One sheet of a stepper motor's toothed rotor core; two cores, each 12.5 mm high, sit on one shaft.

- Stator: bore 35 mm, teeth at a pitch of 7.2° and 0.85 mm wide; the air gap is 0.08 mm.
- Shaft: knurled seat, 8.56 mm over its ridges. Each core passes 0.6 N m to it.
- A ring magnet, 32.5 mm across, lies against one face of each core.
- The second core goes on turned over, and its teeth must then stand half a pitch from the first core's. The press has two 2 mm pins, 24 mm apart across the axis, for both cores.
- The sheets must hold together before they reach the shaft. Each core is 24 of these and one end sheet, a separate piece that lies against the magnet; it has holes for the pegs below it and none of its own, so that this face stays flat.
- Speed: to 1,000 rpm.
- 9.6 million sheets a year.

A 7.2° pitch gives fifty teeth, on a rotor of 34.84 mm. They are 0.84 mm wide at the tip to match the stator, and their flanks lean 16°, so the root is about 1.3 mm wide and carries the flux more easily. Gaps 1 mm deep end at 32.84 mm, just outside the magnet.

The two pin holes lie on a line a quarter pitch off a tooth. Turning a core over moves that quarter to the other side, and the two cores end up half a pitch apart on the same pins. One sheet therefore serves both.

The die cuts it from 0.5 mm M400-50A, out of the disc that the stator's bore leaves over. Five half-sheared pegs, 2.04 mm in 2.00 mm pits on an 11 mm radius, lock the stack. The 8.5 mm bore is a press fit on the knurl. Both cores are ground on the shaft, since stacked sheets alone wouldn't keep an 0.08 mm gap. The model shows the sheet as ground; the die must cut it larger, at 34.92 mm, which leaves 0.04 mm a side to grind off.

The model, in CadQuery:

```python
"""Rotor lamination."""

import math
import cadquery as cq

SHEET = 0.5
BORE = 35
AIR_GAP = 0.08  # between honed and ground tooth tips
ROTOR_TEETH = 50  # four steps a tooth: 200 steps of 1.8 degrees
TOOTH_GAP = 1.35  # leaves teeth of 0.385 of the pitch
ROTOR_TOOTH_H = 1
ROTOR_FLANK = 16
DIMPLE_D = 2  # half-sheared pegs lock each sheet to the next
DIMPLE_H = 0.3
DIMPLE_GRIP = 0.04  # the die's button is this much wider than its punch, and so the peg than the pit
ROTOR_DIMPLES = 5
ROTOR_DIMPLE_AT = 11
CORE_BORE = 8.5
INDEX_D = 2  # two holes take the pins of the rotor press
INDEX_AT = 12
ROTOR_D = BORE - 2 * AIR_GAP
TOOTH_PITCH = 360 / ROTOR_TEETH
STEP = TOOTH_PITCH / 4
INDEX_ANGLE = 3 * TOOTH_PITCH - STEP  # a quarter pitch off a tooth: with one core turned over, the same pins set the two half a tooth apart


def tan(degrees):
    return math.tan(math.radians(degrees))


def turned(point, degrees):
    """A point of the plane, turned about the axis."""
    c, s = math.cos(math.radians(degrees)), math.sin(math.radians(degrees))
    return (point[0] * c - point[1] * s, point[0] * s + point[1] * c)


ROTOR_DIMPLE_PLACES = [turned((ROTOR_DIMPLE_AT, 0), 360 * k / ROTOR_DIMPLES) for k in range(ROTOR_DIMPLES)]
INDEX_PLACES = [turned((side * INDEX_AT, 0), INDEX_ANGLE) for side in (-1, 1)]


def tooth_gap(inner, outer):
    """The gap between two teeth, from the (radius, half width) of its two ends."""
    return [(inner[0], -inner[1]), (outer[0], -outer[1]), outer, inner]


def rotor_gap(past=SHEET):
    return tooth_gap(*[(ROTOR_D / 2 + h, TOOTH_GAP / 2 + h * tan(ROTOR_FLANK)) for h in (-ROTOR_TOOTH_H, past)])


gap = cq.Workplane("XY").polyline(rotor_gap()).close().extrude(SHEET).val()

sheet = (
    cq.Workplane("XY")
    .circle(ROTOR_D / 2)
    .circle(CORE_BORE / 2)
    .pushPoints(INDEX_PLACES)
    .circle(INDEX_D / 2)
    .extrude(SHEET)
    .polarArray(0, TOOTH_PITCH / 2, 360, ROTOR_TEETH)
    .eachpoint(lambda loc: gap.moved(loc), combine="cut")
)

pegs = (
    cq.Workplane("XY", origin=(0, 0, SHEET))
    .pushPoints(ROTOR_DIMPLE_PLACES)
    .circle((DIMPLE_D + DIMPLE_GRIP) / 2)
    .extrude(DIMPLE_H)
)
pits = cq.Workplane("XY").pushPoints(ROTOR_DIMPLE_PLACES).circle(DIMPLE_D / 2).extrude(DIMPLE_H)

result = sheet.union(pegs).cut(pits)
```
